Filtered air rises in a sheet-metal duct, and unfiltered room air must not leak in under its foot. Radii are from the column's axis, measured along the duct's middle line.
- The duct's foot ends 5 mm above a flat plate, with a tolerance of some tenths.
- The duct is 126 mm wide outside. Its back wall lies against a post at radius 126; the clean side ends at a partition at radius 154.
- A cable grommet with an 18 mm collar, 1.5 high, sits in the plate at radius 141, 30 mm to one side of the middle.
- The duct is lowered on from above and must not need force.
- Pressure difference: a few hundred pascals at most.
- Two ducts in each robot, 800 seals a year.

A soft pad that the duct's edge sinks into takes up the tolerance and needs no fastener. I cut it from self-adhesive foam sheet, 8 mm thick. In the 5 mm gap it is squeezed by 3 mm, or 38 %, which still seals if the gap is some tenths larger and yields easily as the duct comes down.

It is 134 mm wide, so the duct's side walls land 4 mm inside its edges, which allows for sticking it on slightly askew. Its depth is 38 mm, from radius 122 to 160. The clean side itself is only 28 mm deep, from the post's face to the partition. But a pad of that depth leaves no allowance for sticking it on askew: the duct's back wall and the partition, both of 1 mm sheet, each rest on its outermost millimetre, and if it sits 1 mm off, it lets room air in under one of them.

At the back a notch 4 mm deep makes room for the post, which reaches from 20 mm on one side of the middle to 22.4 mm on the grommet's side, where it has a rib. The notch is 43.4 mm wide and clears the post by 0.5 mm at each side. Along the post the back wall still rests on the outermost millimetre, so the pad is stuck on with the notch pushed against the post's face. At the front the partition's foot, which is bent outward level with the duct's, presses on the added foam.

The pad alone doesn't shut the partition's two lower corners. The foot is 118 mm wide and the duct 124 mm inside; in the 3 mm left at each side the partition begins 10 mm above the plate, at least 2 mm over the foam, and room air gets through. Both corners must be filled with silicone sealant, flush with the foot, and left to cure before the duct is lowered on.

A 19 mm hole clears the grommet's collar by 0.5 mm all round, so the pad lies flat on the plate.

The part in build123d (millimetres):

```python
"""Floor pad. Shuts the duct's foot behind the bulkhead."""

from build123d import *

GROMMET_HOLE = 14
POST_W = 20
POST_D = 40
FENCE_H = 2.4  # the post's rib, on the grommet's side
REAR_POST_R = 116
DUCT_WAY = (30, 141)
PAD_T = 8
PAD_HALF = 67
BULKHEAD_Y = 154
DUCT_BACK = REAR_POST_R + POST_W / 2
PAD_BACK, PAD_FRONT = DUCT_BACK - 4, BULKHEAD_Y + 6  # beyond both walls, for a pad stuck on askew
NOTCH_PLAY = 0.5  # at each side of the post


def level(z):
    return Plane.XY.offset(z)


def slab(width, length, low, high, middle=(0, 0), radius=0):
    with BuildPart() as solid:
        with BuildSketch(level(low)):
            with Locations(middle):
                RectangleRounded(width, length, radius) if radius else Rectangle(width, length)
        extrude(amount=high - low)
    return solid.part


def holes(diameter, places, depth=None):
    """Holes in the part being built: through along z at spots (x, y), or that far each way from places."""
    with Locations(*places):
        Hole(diameter / 2, depth)


with BuildPart() as pad:
    add(slab(2 * PAD_HALF, PAD_FRONT - PAD_BACK, 0, PAD_T, (0, (PAD_FRONT + PAD_BACK) / 2), 1))
    add(slab(POST_D + FENCE_H + 2 * NOTCH_PLAY, 2 * (DUCT_BACK - PAD_BACK), 0, PAD_T, (FENCE_H / 2, PAD_BACK)), mode=Mode.SUBTRACT)  # the post's notch
    holes(GROMMET_HOLE + 5, [DUCT_WAY])

result = pad.part
```
